On a stage robot's left forearm the outward half of the cover must show the electronics through a clear pane and also hide a servo that stands out beside the wrist. From the level of the elbow axis down the arm's centre line, the flat bar that carries the cover has its outer face 32.5 mm out, with M2.5 threads at 56 and 210 mm; the pane, 1.35 mm thick, spans 66 to 202 mm and wraps round the outer side from 15 mm outboard; the servo fills 21 to 55 mm outboard and 28.5 mm across from 240 to 286 mm down, under a bracket that begins at 234 mm and reaches 52 mm out, and its turning disc at 275 mm, 20.5 mm wide, reaches 57.5 mm out. About the same level the hand turns by up to 60° outward and 35° to the front or back, on a yoke 46 mm across. The inner half meets this one 2 mm outboard of the line, a fork turns above down to 46 mm, and the elbow, whose axis lies 11 mm ahead of the line, folds by 135°; two covers are needed a year.

A window ledge, a hump and hidden bosses in one thin shell would need a complicated mould, and two a year do not justify any. It is printed in nylon powder with a 2.5 mm wall, then filled and painted.

The pane lies in a recess 1.4 mm deep, so it sits flush. A ledge 2.5 mm wide and 1.1 mm thick stays behind its edge for the adhesive, with 0.3 mm of play round it for printing error. The upper screw is at 56 mm, just above the window, in a boss that reaches the bar.

Over the servo the shell swells into a rounded hump, 61 mm out and 53 mm wide. Inside, it clears the disc by 1 mm. It is open below for the wrist. If it ran down to 270 mm, the yoke would run 0.5 mm into its lower edge with the hand 60° outward and 35° to the front or back, so it ends at 267 mm, which leaves the yoke 1.2 mm. The servo is then not wholly hidden: its lowest 19 mm stay in sight, since a longer hump would meet the yoke. That end must be painted to match the cover, with the disc and the gap round it masked.

The front upper corner is cut at 22.5°, half the angle left when the elbow is fully folded, so the untwisted forearm clears the upper arm's cover.

CAD program (CadQuery, mm):

```python
"""Forearm shell outer left."""

import math
import cadquery as cq

ELBOW_AHEAD = 11  # the elbow axis lies ahead of the arm's centre line, so that it folds to 135 degrees
SPAR_X = 28.5
SPAR_T = 4
SPAR_TOP = -50
END_T, FORE_END = 10, -215
ARM_WALL, ARM_FULL, SHELL_GRIP, ELBOW_FOLD = 2.5, 2.25, 2.6, 135
FORE_SHELL = [(-247, -33, 34, -34.5, 34.5), (-212, -37.5, 38, -37, 37), (-140, -41, 42, -40, 40), (-90, -42, 42, -40, 40), (-50, -40, 40, -38, 38)]
FORE_WINDOW, WINDOW_X = (-68, -200), 17  # top and bottom, and how far they wrap round
WINDOW_T = 1.35
WINDOW_LEDGE = 2.5
HUMP = (61, 26.5, -229, -267)  # outer face, half width, top, and bottom, which stays clear of the wrist's yoke
CLEAR = {2: 2.4, 2.5: 2.9, 3: 3.4, 4: 4.5, 5: 5.5, 6: 6.6, 8: 9}
SINK_D = {2: 4.4, 2.5: 5, 3: 6, 4: 8, 5: 10, 6: 11, 8: 15}
TURNS = [math.radians(200 + 18 * k) for k in range(20)]


def eased(rows, count):
    """Rows at even steps, on curves that pass through the given ones and never overshoot them."""
    steps = [math.hypot(b[0] - a[0], max(abs(v - u) for u, v in zip(a[1:], b[1:]))) for a, b in zip(rows, rows[1:])]
    rates = [[(v - u) / h for u, v in zip(a, b)] for a, b, h in zip(rows, rows[1:], steps)]
    slopes = [rates[0], *([2 * p * q / (p + q) if p * q > 0 else 0 for p, q in zip(a, b)] for a, b in zip(rates, rates[1:])), rates[-1]]
    starts, out = [sum(steps[:k]) for k in range(len(steps) + 1)], []
    for s in (starts[-1] * i / (count - 1) for i in range(count)):
        k = max(i for i in range(len(steps)) if starts[i] <= s)
        t, h = (s - starts[k]) / steps[k], steps[k]
        out.append([(1 + 2 * t) * (1 - t) ** 2 * a + t * (1 - t) ** 2 * h * p + t * t * (3 - 2 * t) * b + t * t * (t - 1) * h * q for a, b, p, q in zip(rows[k], rows[k + 1], slopes[k], slopes[k + 1])])
    return out


def inset(rows, wall):
    """The rows of a surface that lies one wall further in."""
    out = []
    for k, row in enumerate(rows):
        a, b = rows[max(k - 1, 0)], rows[min(k + 1, len(rows) - 1)]
        slopes = [(b[i] - a[i]) / (b[0] - a[0]) * (-1) ** i for i in range(1, 5)]
        mean = sum(slopes) / 4
        rise = wall * mean / math.hypot(1, mean)
        out.append([row[0] + rise, *(row[i] + (s * rise - wall * math.hypot(1, s)) * (-1) ** i for i, s in zip(range(1, 5), slopes))])
    return out


def oval(row, full):
    z, x0, x1, y0, y1 = row
    points = []
    for t in TURNS:
        r = (abs(math.cos(t)) ** full + abs(math.sin(t)) ** full) ** (-1 / full)
        x, y = (x0 + x1 + (x1 - x0) * r * math.cos(t)) / 2, (y0 + y1 + (y1 - y0) * r * math.sin(t)) / 2
        points.append(cq.Vector(x, y, z))
    edge = cq.Edge.makeSpline(points, periodic=True, parameters=list(range(len(points) + 1)))
    return cq.Wire.assembleEdges([edge])


def arm_skin(wall):
    """A smooth solid through the rows, or the room one wall inside it, which runs on past open ends."""
    rows = inset(eased(FORE_SHELL, 8), wall)
    if wall:
        rows[0][0] -= 1
        rows[-1][0] += 1
    return cq.Workplane(obj=cq.Solid.makeLoft([oval(row, ARM_FULL) for row in rows]))


def elbow_relief(offset=0):
    """The room behind the plane that takes the front corner off a shell, so that the elbow can fold"""
    normal = (0, -1, -math.tan(math.radians(90 - ELBOW_FOLD / 2)))
    plane = cq.Plane(origin=(0, ELBOW_AHEAD - 3.5, 0), xDir=(1, 0, 0), normal=normal)
    return cq.Workplane(plane).workplane(offset=offset).rect(600, 600).extrude(400)


def window_prism(gap):
    top, bottom = FORE_WINDOW
    return (
        cq.Workplane("XZ")
        .polyline([(WINDOW_X + gap, bottom + gap), (60, bottom + gap), (60, top - gap), (WINDOW_X + gap, top - gap)])
        .close()
        .extrude(50, both=True)
        .edges("|Y and <X")
        .fillet(9 - gap)
        .intersect(elbow_relief(6 + gap))
    )


def hump(wall):
    x, half, top, bottom = HUMP
    return (
        cq.Workplane("XY", origin=(20 - wall, 0, bottom - wall))
        .box(x - 20, 2 * (half - wall), top - bottom, centered=(False, True, False))
        .edges("|Z and >X")
        .fillet(13 - wall)
        .faces(">Z")
        .edges("not <X")
        .fillet(9 - wall)
    )


def arm_shell():
    """The outer half for the right arm."""
    screw_plane = cq.Workplane("YZ", origin=(SPAR_X + SPAR_T + 20, 0, 0))
    screws = [(0, SPAR_TOP - 6), (0, FORE_END + END_T / 2)]
    bosses = screw_plane.pushPoints(screws).circle(4).extrude(-20)
    outer_half = cq.Workplane("YZ", origin=(2.25, 0, -150)).rect(200, 400).extrude(100)
    return (
        arm_skin(0)
        .union(hump(0))
        .cut(hump(ARM_WALL))
        .cut(arm_skin(ARM_WALL).cut(bosses))
        .intersect(outer_half)
        .intersect(elbow_relief())
        .cut(window_prism(0))
        .cut(window_prism(-WINDOW_LEDGE).cut(arm_skin(WINDOW_T + 0.05)))
        .copyWorkplane(cq.Workplane("YZ", origin=(SPAR_X + SPAR_T + 20, 0, 0)))
        .pushPoints(screws)
        .cboreHole(CLEAR[2.5], SINK_D[2.5], 20 - SHELL_GRIP, 20)
    )


result = arm_shell().mirror("XZ")
```
